Datum: centre line x = 0, height z, in mm. This part:
- holds a thruster at the stern of an underwater vehicle, and the rear cap of its pressure hull;
- stands against one plane, shared by the cap's outer face and the rear of a 20 square cross bar at z = 110, whose slot takes M5 nuts;
- can use four of the cap's M3 screws: (±54, 194) and (±27, 147.2);
- must leave the cap's cable fittings free, which fill a circle of radius 41 round (0, 194), with cables leaving aft and up;
- passes a deck at z = 120 to 126 through a notch 84.5 wide;
- takes the thruster on its rear face by four M3 screws, 9.5 from (0, 84) along x and z, with the thrust line 49.5 behind: 50 N up, 40 N down;
- carries about 1 kg of equipment, reaching forward from the cap, when the hull is open.

Needed: 400 a year, for salt water.

Cap and bar share a plane, so one flat plate can hold both. It is routed from 8 mm ABS, since a laser would melt and char so thick an edge and give off hydrogen cyanide. The cutter leaves a radius in the two inner corners under the shoulders; these are filed square, so that the plate sits down on the deck.

The thrust bends it by 50 × (49.5 + 4) = 2,675 N mm about its mid-plane. Across the thruster's side holes 56 mm of width is left, so the stress is at most 2,675/(56 × 8²/6) = 4.5 MPa, about a tenth of what ABS bears. Two M5 holes at x = ±32 fix it to the bar.

The plate is 84 mm wide where it passes the deck. Just above, shoulders 4 mm wide on each side rest on the deck and set the height.

Over the deck it forks. The gap is 90 mm wide with a round bottom of radius 45, which clears the fittings by 4 mm, and it is open at the top so that cables can leave upward. The arms are 18 mm wide, centred on the cap's outer screws. Held at four points, cap and equipment stay in place when the hull is drawn off.

CAD program (FreeCAD, mm):

```python
"""Rear mount. It carries the rear thruster below the bar, passes the deck's notch and forks behind the rear cap, so that the frame holds cap and equipment while the hull is open.
Drawn flat: y here is the brief's height z, and the thickness runs along z, forward from the rear face."""

import math
import FreeCAD as App
import Part
from FreeCAD import Vector

TUBE_Z = 194
CAP_PCD = 108
CAP_SCREWS = 6
PLATE_T = 6  # the deck's thickness
M3_HOLE = 3.4
M5_HOLE = 5.5
BAR, BAR_Z = 20, 110
DECK_Z = BAR_Z + BAR / 2
DECK_TOP = DECK_Z + PLATE_T
MOUNT_T, MOUNT_W, MOUNT_SCREW_X, MOUNT_PAD_Z, MOUNT_END_R = 8, 84, 32, 84, 19
YOKE_ARM, YOKE_SHOULDER, YOKE_KNEE_Z = 18, 4, 168  # above the deck the mount forks, and holds the rear cap by four of its screws
PAD_PCD = 19
PAD_HOLES = [(PAD_PCD / 2 * a, PAD_PCD / 2 * b) for a, b in ((1, 0), (0, 1), (-1, 0), (0, -1))]


def polar(radius, degrees):
    return radius * math.cos(math.radians(degrees)), radius * math.sin(math.radians(degrees))


def outline(corners):
    """The edges of an open path through corners (x, y, radius)."""
    points = [Vector(x, y, 0) for x, y, _ in corners]
    edges = []
    start = points[0]
    for i in range(1, len(corners) - 1):
        corner, radius = points[i], corners[i][2]
        if not radius:
            edges.append(Part.LineSegment(start, corner).toShape())
            start = corner
            continue
        before = (corner - points[i - 1]).normalize()
        after = (points[i + 1] - corner).normalize()
        half_turn = before.getAngle(after) / 2
        setback = radius * math.tan(half_turn)
        arc_start = corner - before * setback
        arc_end = corner + after * setback
        arc_middle = corner + (after - before).normalize() * (radius / math.cos(half_turn) - radius)
        edges.append(Part.LineSegment(start, arc_start).toShape())
        edges.append(Part.Arc(arc_start, arc_middle, arc_end).toShape())
        start = arc_end
    edges.append(Part.LineSegment(start, points[-1]).toShape())
    return edges


def hole(x, y, diameter):
    return Part.makeCylinder(diameter / 2, MOUNT_T + 2, Vector(x, y, -1))


CAP_HOLES = [polar(CAP_PCD / 2, 360 / CAP_SCREWS * k) for k in range(CAP_SCREWS)]
YOKE_HOLES = [CAP_HOLES[0], *CAP_HOLES[3:]]

inner, outer, top = (CAP_PCD - YOKE_ARM) / 2, (CAP_PCD + YOKE_ARM) / 2, TUBE_Z + YOKE_ARM / 2
half = [(MOUNT_END_R, MOUNT_PAD_Z - MOUNT_END_R, 12), (MOUNT_W / 2, BAR_Z - BAR / 2, 8), (MOUNT_W / 2, DECK_TOP, 0), (MOUNT_W / 2 + YOKE_SHOULDER, DECK_TOP, 1),
        (outer, YOKE_KNEE_Z, 40), (outer, top, 8), (inner, top, 8), (inner, TUBE_Z, 0)]
edges = outline([(-x, y, r) for x, y, r in half[::-1]] + half)
edges.append(Part.Arc(Vector(inner, TUBE_Z, 0), Vector(0, TUBE_Z - inner, 0), Vector(-inner, TUBE_Z, 0)).toShape())
part = Part.Face(Part.Wire(edges)).extrude(Vector(0, 0, MOUNT_T))

holes = [hole(x, TUBE_Z + y, M3_HOLE) for x, y in YOKE_HOLES]
holes += [hole(s * MOUNT_SCREW_X, BAR_Z, M5_HOLE) for s in (1, -1)]
holes += [hole(x, MOUNT_PAD_Z + y, M3_HOLE) for x, y in PAD_HOLES]

result = part.cut(Part.makeCompound(holes))
Part.show(result)
```
